In each current contact of a welding turntable, a coil spring presses a live copper slider. An M10 set screw behind the spring adjusts the force, and a fitter may touch that screw, so it must stay dead. Design the piece between them.

The zero point is the rear end of the fitted spring. The spring is 22 mm outside and 17.6 mm inside, and pushes with 97 N. It lies in an insulating bore of 25.2 mm, whose floor is 6 mm behind zero. The set screw comes through that floor on the centre line, with a flat tip 8 mm across. As the screw advances, the piece must slide with it and keep the spring central. There are two in a machine, so 600 a year.

Insulation decides the material: phenolic laminate, turned from rod and parted off. The load is light, as 97 N on the 8 mm screw tip gives about 2 MPa.

The seat is a 24 mm disc, 4 mm thick. It slides in the bore with 0.6 mm a side, is wider than the spring, and leaves 2 mm to the bore's floor. From the spring's edge round the rim to the screw tip, the surface path is 1 + 4 + 8 = 13 mm.

A spigot 16 mm across and 4 mm long stands inside the spring with 0.8 mm a side and keeps it central. Its 1 mm chamfer finds the coil during assembly. The rear face is plain, so the set screw can turn against it without moving the spring sideways.

The part in CadQuery (millimetres):

```python
"""Spring seat. Its origin lies in the rear face, so the brief's zero point is at z = 4; +z points into the spring."""

import cadquery as cq

LEAD = 1
SEAT_D, SEAT_T, SEAT_SPIGOT_D, SEAT_SPIGOT_H = 24, 4, 16, 4

result = (
    cq.Workplane("XY")
    .circle(SEAT_D / 2)
    .extrude(SEAT_T)
    .faces(">Z")
    .workplane()
    .circle(SEAT_SPIGOT_D / 2)
    .extrude(SEAT_SPIGOT_H)
    .faces(">Z")
    .edges()
    .chamfer(LEAD)
)
```
